A printing press's platen slides along its support arm and is locked by hand. This part wraps under the arm and takes the locking force. Depths are from the arm's top face.

- The arm is a 40 x 40 mm coated steel tube. The platen's bracket rests on it, with a flat 61 mm wide at depth 0; the part hangs from that flat.
- Under the arm lies a loose steel gib, 4 mm thick and 38 mm wide. Its ends turn down 144 mm apart, outside the part's ends.
- Two M8 hand screws, 80 mm apart, push the gib up with 900 N each. They run in hexagon weld nuts, 6.5 mm high with 10.4 mm collars, above the part's floor.
- Two M6 screws, 110 mm apart at 20 mm depth, press on one side of the arm to remove side play.
- 8,000 a year, indoors.

A U bent from 4 mm S235 does the job in one piece; its two upper edges are welded to the bracket. It is 140 mm long, so the gib's ends keep it captive with 2 mm of play at each end.

Inside, it is 41.6 mm wide. The 1.6 mm over the arm allows for coating and the tube's tolerance, and the side screws push the arm against the far wall. Their M6 threads are cut straight into one 4 mm wall, which gives four turns.

The floor lies 12 mm below the arm: 4 mm of gib, 6.5 mm of nut and 1.5 mm of air. Each 900 N bends it over 45.6 mm between the walls with 10.3 N m. Half the length, less the 10.5 mm nut hole, bears about 65 MPa.

One die set pierces, taps and bends it, with an inside radius equal to the thickness. Powder coat finishes it with the bracket; the two M6 threads and the two weld nuts are plugged meanwhile, or the screws would not enter.

The part in CadQuery (millimetres):

```python
"""Saddle. The arm runs along x; z = 0 is the saddle's underside, and the arm's top face (depth 0) is z = 56."""

import cadquery as cq

PLATE = 4
SIDES = (-1, 1)
SQUARE = (40, 40, 2.5)
SADDLE_L = 140
SADDLE_PLAY = 0.8
LOCK_SCREWS = 80
SIDE_SCREWS, SIDE_SCREW = 110, (6, 8, 3, 1.6)  # thread, length and nylon tip; they hold the saddle's far wall to the arm
GIB_ROOM = 8
SADDLE_W = SQUARE[0] + 2 * (SADDLE_PLAY + PLATE)
SADDLE_H = SQUARE[1] + GIB_ROOM + 2 * PLATE
WELD_NUT_HOLE = 10.5


def u_section(width, depth, thickness, radius):
    """A bent U with its back on z = 0, open upward."""
    outer, inner = width / 2, width / 2 - thickness
    bend = radius + thickness
    return (
        cq.Workplane("YZ")
        .moveTo(-outer, depth)
        .vLineTo(bend)
        .tangentArcPoint((bend, -bend))
        .hLineTo(outer - bend)
        .tangentArcPoint((bend, bend))
        .vLineTo(depth)
        .hLineTo(inner)
        .vLineTo(bend)
        .tangentArcPoint((-radius, -radius))
        .hLineTo(radius - inner)
        .tangentArcPoint((-radius, radius))
        .vLineTo(depth)
        .close()
    )


saddle = (
    u_section(SADDLE_W, SADDLE_H, PLATE, PLATE)
    .extrude(SADDLE_L / 2, both=True)
    .copyWorkplane(cq.Workplane("XY"))
    .rarray(LOCK_SCREWS, 1, 2, 1)
    .circle(WELD_NUT_HOLE / 2)
    .cutBlind(PLATE)
    .copyWorkplane(cq.Workplane("XZ", origin=(0, 0, SADDLE_H - SQUARE[1] / 2)))
    .pushPoints([(s * SIDE_SCREWS / 2, 0) for s in SIDES])
    .circle(SIDE_SCREW[0] / 2)
    .cutBlind(SADDLE_W)
)

result = saddle
```
